A light aluminium lever in the pump's oil sump opens and shuts the oil supply. It needs a pivot on the front of the iron end cover.

The lever is 1 mm sheet with a 7 mm eye. It swings 4° each time the pump starts or stops. Swirling oil moves it with as little as 3.7 N mm, an estimate to be tested, so it must never be pinched. Its mid-plane should stay between 7.5 and 7.7 mm from the cover, to keep the valve head in line with its nozzle.

The cover has an M4 thread on the pivot's axis. An M4 cap screw with a 9 mm washer goes in from the front, and head and washer together take 4.8 mm. An impeller passes 14.4 mm from the cover, so the pivot itself may reach 9 mm at most. A neighbouring screw head leaves a radius of 6 mm round the axis.

It runs in mineral oil at about 80 °C. We need 3,000 a year.

With only 3.7 N mm to move the lever, the screw's clamping force must not pass through it. The post takes that force instead. The washer bears on the post's end, and the lever turns freely behind it.

The body is 10 mm in diameter and 7 mm high, and its shoulder carries the lever. Above it the pivot is 6.8 mm in diameter and 1.2 mm long. The 1 mm sheet therefore has 0.2 mm of end play and 0.2 mm in its 7 mm eye. Its mid-plane stays between 7.5 and 7.7 mm from the cover, as asked. The shoulder laps the eye by 1.5 mm and the washer by 1 mm, so the lever can't slip off either way.

A 4.2 mm hole passes the M4 screw and leaves a 1.3 mm wall in the pivot. With screw and washer the stack ends at 13 mm, 1.4 mm behind the impeller.

The post is turned from brass bar, which runs well against the aluminium in oil and won't rust.

The part in FreeCAD (millimetres):

```python
"""Lever post."""

import FreeCAD as App
import Part
from FreeCAD import Vector

THIN = 1
PIVOT_D = 7
POST_D = 10
POST_L = 7

post = Part.makeCylinder(POST_D / 2, POST_L)
pivot = Part.makeCylinder(PIVOT_D / 2 - 0.1, THIN + 0.2, Vector(0, 0, POST_L))
hole = Part.makeCylinder(2.1, POST_L + THIN + 2.2, Vector(0, 0, -1))

result = post.fuse(pivot).cut(hole).removeSplitter()
Part.show(result)
```
